A drone's battery box rests on two of these, one under each battery. Each lies across three welded tubes of the landing gear.

Along the rail, from its middle:
- The 20 mm support tubes cross at 0 and ±462 mm. The rail is welded on top of them.
- The box's flat floor, 1 mm sheet, lies on the rail. It has 5.5 mm holes at ±120 and ±350 mm, with M5 threads just above them.
- Height from the tubes' tops to the box's floor: 15 mm.
- Load: 41 kg of battery and box, at 2 g on landing, so about 805 N spread along it.
- The box's screws must be reached from below, with the gear standing.
- Coated after welding; outdoors. 80 a year.

The height is given, so I look for a 15 mm section that welds to the tubes and gives the floor a broad seat: 25 × 15 mm box tube in 6061, with a 2 mm wall. Over the middle support the moment is 0.87 N/mm × 462²/8 = 23 N m. On 627 mm³ that is 37 MPa, modest even beside a weld.

It is 944 mm long, so its ends come level with the outer sides of the end tubes.

The M5 screws come from below. If their heads bore on the lower wall, tightening would squeeze the hollow tube. So at each of the four places the lower wall has a 10 mm hole that lets the head through, and the upper wall has a 5.5 mm hole for the thread. The head bears on the upper wall and clamps just 2 mm of rail and the floor. I saw the tube to length and drill it in a jig.

The model, in build123d:

```python
"""Rail."""

from build123d import *

CLEAR = {3: 3.4, 4: 4.5, 5: 5.5, 6: 6.6, 8: 9, 10: 11, 12: 13.5}  # clearance holes
RAIL_W = 25
RAIL_H = 15
RAIL_WALL = 2
RAIL_L = 944
RAIL_ACCESS = 10
GUIDE_BOLTS = (-350, -120, 120, 350)
UP = (Align.CENTER, Align.CENTER, Align.MIN)


def bore(d, start, along, depth):
    with Locations(Plane(start, z_dir=along)):
        Cylinder(d / 2, depth, align=UP, mode=Mode.SUBTRACT)


with BuildPart() as rail:
    with BuildSketch(Plane.YZ):
        Rectangle(RAIL_W, RAIL_H)
        Rectangle(RAIL_W - 2 * RAIL_WALL, RAIL_H - 2 * RAIL_WALL, mode=Mode.SUBTRACT)
    extrude(amount=RAIL_L / 2, both=True)
    for x in GUIDE_BOLTS:  # the screw's head passes the lower wall and bears on the upper one
        bore(CLEAR[5], (x, 0, 0), (0, 0, 1), RAIL_H)
        bore(RAIL_ACCESS, (x, 0, 0), (0, 0, -1), RAIL_H)

result = rail.part
```
